Please design the blade for the clockwise rotors (seen from above) of a crop-spraying drone. Two per rotor and two such rotors: 2,000 a year.

Datum: the blade's pivot, which is 37 mm from the rotor's axis.

- The pivot is an upright bush, 10 mm outside. Washers of 18 mm bear on the root's two faces, 10 mm apart.
- When folded, the blade lies against a wall 9.6 mm from the pivot, so the root needs a straight side there and a round end that turns past it.
- The tip may reach at most 420 mm from the rotor's axis.

A pair should lift 61 N at 2,400 rpm for no more than 2.4 N m, and 137 N at 3,600 rpm for a few seconds. Blades meet spray, sun, grit and the odd maize leaf, and customers will break them.

A twisted, cambered blade needed in thousands, and often replaced, is a moulding: PA6 with 30% glass, parted along the chord and gated at the root.

The tip is 369 mm from the pivot, 406 mm from the axis. The chord is widest at 58 mm, 100 mm out, and narrows to 20 mm. Blade angle peaks at 12° and falls to 8° at the tip, where the air arrives faster. Thickness falls from 4.2 to 1.6 mm, which keeps weight off the tip; edges are 0.8 mm so that they fill. Lift and torque need a test stand.

The blade weighs about 60 g, centred some 190 mm from the axis, so at 3,600 rpm it pulls with 1.6 kN. Round the 10.2 mm bore, (19 - 10.2) x 10 = 88 mm² carries that at 18 MPa, and the cored neck at some 20. Bending comes on top, so a spin test is due.

A 6 mm deep pocket under the neck avoids a thick lump that would sink, and leaves a 3.1 mm boss round the bore.

The part in CadQuery (millimetres):

```python
"""Clockwise blade."""

import math
import cadquery as cq

SIDES = (1, -1)
ROOT_D = 19
ROOT_H = 10
ROOT_FLAT = 13
ROOT_END = 48
ROOT_END_H = 3
ROOT_BORE = 10.2
BLADE_ROWS = [  # x, leading edge, trailing edge, blade angle, thickness, camber; angle and camber are set by the thrust
    (16, -8, 8, 0, 3.6, 0.8), (40, -14, 16, 3, 4.2, 1), (70, -23, 28, 8, 4.2, 2.4), (100, -26, 32, 11, 4.2, 3.2),
    (140, -26, 31, 12, 4, 3.4), (190, -24, 28, 11, 3.6, 3.2), (240, -22, 25, 10, 3.1, 2.8), (290, -20, 21, 9, 2.6, 2.4),
    (335, -17, 18, 8, 2.2, 2), (357, -15, 16, 8, 1.9, 1.4), (369, -10, 10, 8, 1.6, 0.5)]
AEROFOIL = [(0, 0, 0), (0.1, 0.44, 0.62), (0.3, 0.95, 1), (0.65, 0.82, 0.72), (1, 0, 0)]  # shares of chord, camber and thickness
BLADE_EDGE = 0.8
ROOT_POCKET = (8.2, 43, 6.5, 6)  # radius of the boss, far end, half width, depth


def blade_plane(x, angle):
    """The plane of a blade section: its x runs down the chord to the trailing edge."""
    return cq.Plane(origin=(x, 0, ROOT_H / 2),
                    xDir=(0, math.cos(math.radians(angle)), -math.sin(math.radians(angle))), normal=(1, 0, 0))


def root_pocket():
    """The neck is cored from below, up to the boss round the pivot."""
    boss, end, half, _ = ROOT_POCKET
    start = math.sqrt(boss ** 2 - half ** 2)
    return (cq.Sketch()
            .segment((start, -half), (end, -half))
            .segment((end, half))
            .segment((start, half))
            .arc((boss, 0), (start, -half))
            .assemble()
            .vertices(">X").fillet(3)
            .reset()
            .vertices("<X").fillet(0.8)
            .reset())


def make_blade_cw():
    shares = [f for f, _, _ in AEROFOIL]
    sections = []
    for x, lead, trail, angle, thick, camber in BLADE_ROWS:
        upper, lower = [[(lead + f * (trail - lead), bow * camber + s * (BLADE_EDGE + t * (thick - BLADE_EDGE)) / 2)
                         for f, bow, t in AEROFOIL] for s in SIDES]
        section = (cq.Workplane(blade_plane(x, angle))
                   .spline(upper, parameters=shares)
                   .lineTo(*lower[-1])
                   .spline(lower[::-1], parameters=[1 - f for f in reversed(shares)])
                   .close())
        sections.append(section.val())
    blade = cq.Workplane(obj=cq.Solid.makeLoft(sections))

    profile = (cq.Workplane("XZ")
               .polyline([(-ROOT_D, 0), (ROOT_FLAT, 0), (ROOT_END + 1, (ROOT_H - ROOT_END_H) / 2),
                          (ROOT_END + 1, (ROOT_H + ROOT_END_H) / 2 + 1), (ROOT_FLAT, ROOT_H), (-ROOT_D, ROOT_H)])
               .close()
               .extrude(ROOT_D, both=True))
    root = (cq.Workplane("XY", origin=(0, 0, ROOT_H / 2))
            .moveTo(0, -ROOT_D / 2)
            .lineTo(ROOT_END, -ROOT_D / 2)
            .lineTo(ROOT_END, ROOT_D / 2)
            .lineTo(0, ROOT_D / 2)
            .threePointArc((-ROOT_D / 2, 0), (0, -ROOT_D / 2))
            .close()
            .extrude(ROOT_H / 2, both=True, taper=1)
            .intersect(profile))

    bore = cq.Workplane("XY").circle(ROOT_BORE / 2).extrude(ROOT_H)
    pocket = cq.Workplane("XY").placeSketch(root_pocket()).extrude(ROOT_POCKET[3], taper=2)
    return blade.union(root).cut(bore).cut(pocket)


result = make_blade_cw()
```
